- Pressure body of a two-jaw gripper; 300 a year; 10 bar air. Datum: centre of the mounting face, x lengthwise, z up.
- Pistons slide along x in 45 mm bores at y ±24.5, z 30.5.
- End plates 152 apart, six M5 each: y ±46, z 10.5/50.5; y 0, z 8.5/52.5. Their 44.85 mm spigots reach 5.5 into the bores and seal there with 41 x 1.78 O-rings, 2.2 to 4.5 from the end faces. Air crosses between the plates at y 0, z 16.2/44.8 (4 mm ways, 4.48 x 1.78 O-rings).
- Head at z 58: M4 at (±43, ±8), 4 mm dowels at (±43, ±32).
- Toothed sectors, radius 21.5, 14 wide, reach the pistons from axes at z 71: (14.25, -24.5) and (-14.25, 24.5). Seals, 46.2 across when free, come to 31.3 from x = 0 on the sector's side, and the 4 mm guide tapes to 25.7.
- Gears, radius 15.75, 11 wide, turn at (±14.25, 0), z 71.
- Base: M8 at (±25, ±46), 8 H8 at (0, ±46), 13 deep.
- Switch dovetails on both sides, z 30.5: mouth 10.4, depth 3.

The grooves and air ways run the whole length, so I take an extruded 6063-T6 section, 104 wide, and machine the rest. The bores leave 5 mm at the sides and 2 mm behind each switch groove. At 10 bar that thin wall sees 1 x 22.5 / 2 = 11 MPa.

The bores are honed and hard anodised for the seals. A 20° lead-in at each end opens to 46.6 mm, so that seals enter uncut.

Each sector needs a window. It follows the round tip in three steps, 37, 32 and 28.6 long, with about 0.5 mm or more clear, the least being at the rounded corners. The last step ends at x = 28.55, which keeps the seal 2.8 mm away from its edge. The guide tape runs 2.9 mm out over the window at the end of the stroke, and the bore still holds its other 1.1 mm. A well 3.3 deep clears the gears by 0.5.

The head's dowel holes are only 2.7 deep, because the bores lie close below.

The part in CadQuery (millimetres):

```python
"""Housing."""

from math import radians, tan
import cadquery as cq

LENGTH, WIDTH, HEIGHT = 152, 104, 58
TOP_CHAMFER, FOOT_CHAMFER = 3.5, 0.5
BORE, BORE_Y, BORE_Z = 45, 24.5, 30.5
GROOVE_MOUTH, GROOVE_DEPTH, GROOVE_FLANK = 10.4, 3, 30
SEAL_LEAD, SEAL_LEAD_ANGLE = 0.8, 20  # lead-in for the piston seals and the spigots' O-rings, wider at its mouth than either
SEAL_LEAD_L = SEAL_LEAD / tan(radians(SEAL_LEAD_ANGLE))
PASSAGE_D, PASSAGE_RISE = 4, 14.3  # two air passages in the web between the bores
SMALL_SEAT_D, SMALL_SEAT_DEPTH = 8.1, 1.4  # seat of the 4.48 x 1.78 O-ring at each end of a passage
WINDOW_W, WINDOW_L, WINDOW_MOUTH_L, WINDOW_STEP = 17, 32, 37, 2.5  # way of each driving wheel to its rack, 0.5 clear of the teeth
THROAT_L, THROAT_STEP = 28.6, 4  # the window's last step, so short that the bore still holds the guide tape at the open stop
WELL_L, WELL_W, WELL_DEPTH = 52, 15, 3.3  # room for the gear wheels
WINDOW_R = 3.5  # corners of the windows and the well
MOUNT_X, MOUNT_Y, MOUNT_D, MOUNT_DEPTH = 25, 46, 8, 13  # 4 x M8 and 2 x 8 H8 in the base
LEAD_IN = 0.3
M4 = dict(d=4, pitch=0.7, drill=3.3, thread=6, depth=7.5)
M5 = dict(d=5, pitch=0.8, drill=4.2, thread=8.5, depth=10)
M8 = dict(d=MOUNT_D, pitch=1.25, drill=6.8, thread=MOUNT_DEPTH, depth=15)
DRILL_POINT = 140
REAM_RUNOUT = 0.5  # pilot left under a blind reamed hole
PLATE_SCREW_Y, CORNER_SCREW_RISE, MIDDLE_SCREW_RISE = 46, 20, 22  # both end plates have the same screws
SHAFT_X = 14.25
FLANGE_HOLE_X, FLANGE_SCREW_Y, FLANGE_DOWEL_Y = 43, 8, 32
DOWEL_SLIP_D, DOWEL_SLIP_DEPTH = 4.05, 2.7  # they slip into the housing, which keeps 2.4 of wall over the bores
BORES = [(side * BORE_Y, BORE_Z) for side in (-1, 1)]
PASSAGES = [(0, BORE_Z + way * PASSAGE_RISE) for way in (-1, 1)]
PLATE_SCREWS = [(side * PLATE_SCREW_Y, BORE_Z + way * (CORNER_SCREW_RISE if side else MIDDLE_SCREW_RISE)) for way in (-1, 1) for side in (way, 0, -way)]
CORNERS = [(1, 1), (1, -1), (-1, -1), (-1, 1)]
FLANGE_SCREWS = [(i * FLANGE_HOLE_X, j * FLANGE_SCREW_Y) for i, j in CORNERS]
FLANGE_DOWELS = [(i * FLANGE_HOLE_X, j * FLANGE_DOWEL_Y) for i, j in CORNERS]
MOUNT_SCREWS = [(i * MOUNT_X, j * MOUNT_Y) for i, j in CORNERS]
MOUNT_DOWELS = [(0, side * MOUNT_Y) for side in (-1, 1)]


def turned(points, axis=(0, 1, 0)):
    """A solid of revolution from its half section in the XZ plane."""
    return cq.Workplane("XZ").polyline(points).close().revolve(360, (0, 0, 0), axis)


def tapped_hole(size, point_angle=DRILL_POINT):
    """A blind tapped hole below z = 0: the thread at its major diameter, then the tap drill and its point."""
    r, core = size["d"] / 2, size["drill"] / 2
    point = core * tan(radians(90 - point_angle / 2))
    return turned([(0, 0), (r + LEAD_IN, 0), (r, -LEAD_IN), (r, -size["thread"]), (core, -size["thread"]), (core, -size["depth"]), (0, -size["depth"] - point)])


def reaming_drill(d):
    return round(d - 0.2, 1)


def dowel_hole(d, depth):
    """A blind reamed hole below z = 0, with its lead-in and the flat-bottomed pilot under it."""
    r, pilot = d / 2, reaming_drill(d) / 2
    return turned([(0, 0), (r + LEAD_IN, 0), (r, -LEAD_IN), (r, -depth), (pilot, -depth), (pilot, -depth - REAM_RUNOUT), (0, -depth - REAM_RUNOUT)])


def body_outline(grooves, stock=0):
    """The section of the housing and the end plates, as (y, z), with stock on top and base."""
    w, flare = WIDTH / 2, GROOVE_DEPTH * tan(radians(GROOVE_FLANK))
    low, high = BORE_Z - GROOVE_MOUTH / 2, BORE_Z + GROOVE_MOUTH / 2
    dovetail = [(w, low), (w - GROOVE_DEPTH, low - flare), (w - GROOVE_DEPTH, high + flare), (w, high)] if grooves else []
    half = [(w - FOOT_CHAMFER - stock, -stock), (w, FOOT_CHAMFER), *dovetail, (w, HEIGHT - TOP_CHAMFER), (w - TOP_CHAMFER - stock, HEIGHT + stock)]
    return half + [(-y, z) for y, z in reversed(half)]


def placed(solid, plane, points):
    """Copies of a solid at points of a plane."""
    return cq.Workplane(plane).pushPoints(points).eachpoint(lambda loc: solid.val().moved(loc), True)


end = [(LENGTH / 2 - SEAL_LEAD_L, BORE / 2), (LENGTH / 2, BORE / 2 + SEAL_LEAD), (LENGTH / 2, 0)]
cylinder = turned([(-x, r) for x, r in reversed(end)] + end, (1, 0, 0))
m4, m5, m8 = tapped_hole(M4), tapped_hole(M5), tapped_hole(M8)
head_dowel, base_dowel = dowel_hole(DOWEL_SLIP_D, DOWEL_SLIP_DEPTH), dowel_hole(MOUNT_D, MOUNT_DEPTH)
top, base = cq.Plane((0, 0, HEIGHT), (1, 0, 0), (0, 0, 1)), cq.Plane((0, 0, 0), (1, 0, 0), (0, 0, -1))

housing = (
    cq.Workplane("YZ")
    .polyline(body_outline(grooves=True)).close()
    .pushPoints(PASSAGES).circle(PASSAGE_D / 2)
    .extrude(LENGTH / 2, both=True)
)
for y, z in BORES:
    housing = housing.cut(cylinder.translate((0, y, z)))
for way in (1, -1):
    face = cq.Plane((way * LENGTH / 2, 0, 0), (0, way, 0), (way, 0, 0))
    seats = cq.Workplane(face).pushPoints(PASSAGES).circle(SMALL_SEAT_D / 2).extrude(-SMALL_SEAT_DEPTH)
    housing = housing.cut(seats).cut(placed(m5, face, PLATE_SCREWS))

# Windows to the racks, stepped so that the seals never reach them and the guide tapes never leave the bore
for length, depth in ((WINDOW_MOUTH_L, WINDOW_STEP), (WINDOW_L, THROAT_STEP), (THROAT_L, HEIGHT - BORE_Z)):
    for x, y in ((SHAFT_X, -BORE_Y), (-SHAFT_X, BORE_Y)):
        window = cq.Workplane(top).center(x, y).rect(length, WINDOW_W).extrude(-depth).edges("|Z").fillet(WINDOW_R)
        housing = housing.cut(window)
well = cq.Workplane(top).rect(WELL_L, WELL_W).extrude(-WELL_DEPTH).edges("|Z").fillet(WINDOW_R)
housing = housing.cut(well)

for face, places, hole in ((top, FLANGE_SCREWS, m4), (top, FLANGE_DOWELS, head_dowel), (base, MOUNT_SCREWS, m8), (base, MOUNT_DOWELS, base_dowel)):
    housing = housing.cut(placed(hole, face, places))

result = housing
```
